A hose of 14 mm bore has to be joined to the wall of a plastic water tank, once for the overflow and once for the drain. The wall is 3 mm thick with a 16.5 mm hole. Outside it lies a rubber washer, 16 x 30 mm and 1.6 mm thick when squeezed; inside, a plastic M16x1.5 nut 5 mm thick holds the fitting. The water stands less than 250 mm above it, at 5 to 30 °C, with traces of solvent. Users push the hose on and pull it off every week. Each product has two, so 8,000 a year are needed.

Counting from the washer's face, washer, wall and nut take 1.6 + 3 + 5 = 9.6 mm. I make the M16 thread 11 mm long, so the nut is fully engaged. A 28 mm flange covers nearly all of the washer.

The hose slides over a 14 mm tip and a single rounded bead of 16.9 mm, then closes on a 14.5 mm neck. One smooth bead holds against this low pressure and still lets the hose come off by hand; a row of sharp teeth would not.

Polypropylene stands the water and the solvent traces. The piece is injection moulded between two splits round one pin. The bore therefore tapers, from 10.4 mm at the hose's end to 9.6 mm at the thread, which leaves 3.2 mm of wall there before the thread is cut into it.

The model, in FreeCAD:

```python
"""Tank barb."""

import FreeCAD as App
import Part
from FreeCAD import Vector

PORT_THREAD = 16
PORT_LONG = 11
PORT_OUT = 20
PORT_BORE = [(5.2, PORT_OUT), (4.8, -PORT_LONG)]

# for hose of 14 mm bore
section = PORT_BORE + [
    (PORT_THREAD / 2, -PORT_LONG),
    (PORT_THREAD / 2, 0),
    (14, 0),
    (14, 3.5),
    (7.25, 4),
    (7.25, 12),
    (8.5, 14),
    (7, PORT_OUT),
]
points = [Vector(x, 0, z) for x, z in section]
profile = Part.Face(Part.makePolygon(points + [points[0]]))
port = profile.revolve(Vector(0, 0, 0), Vector(0, 0, 1), 360)

# round the flange's upper rim and the barb, but not the bore
rims = [
    e
    for e in port.Edges
    if isinstance(e.Curve, Part.Circle) and e.Curve.Center.z > 1 and e.Curve.Radius > 6
]
port = port.makeFillet(0.8, rims)

result = port
Part.show(result)
```
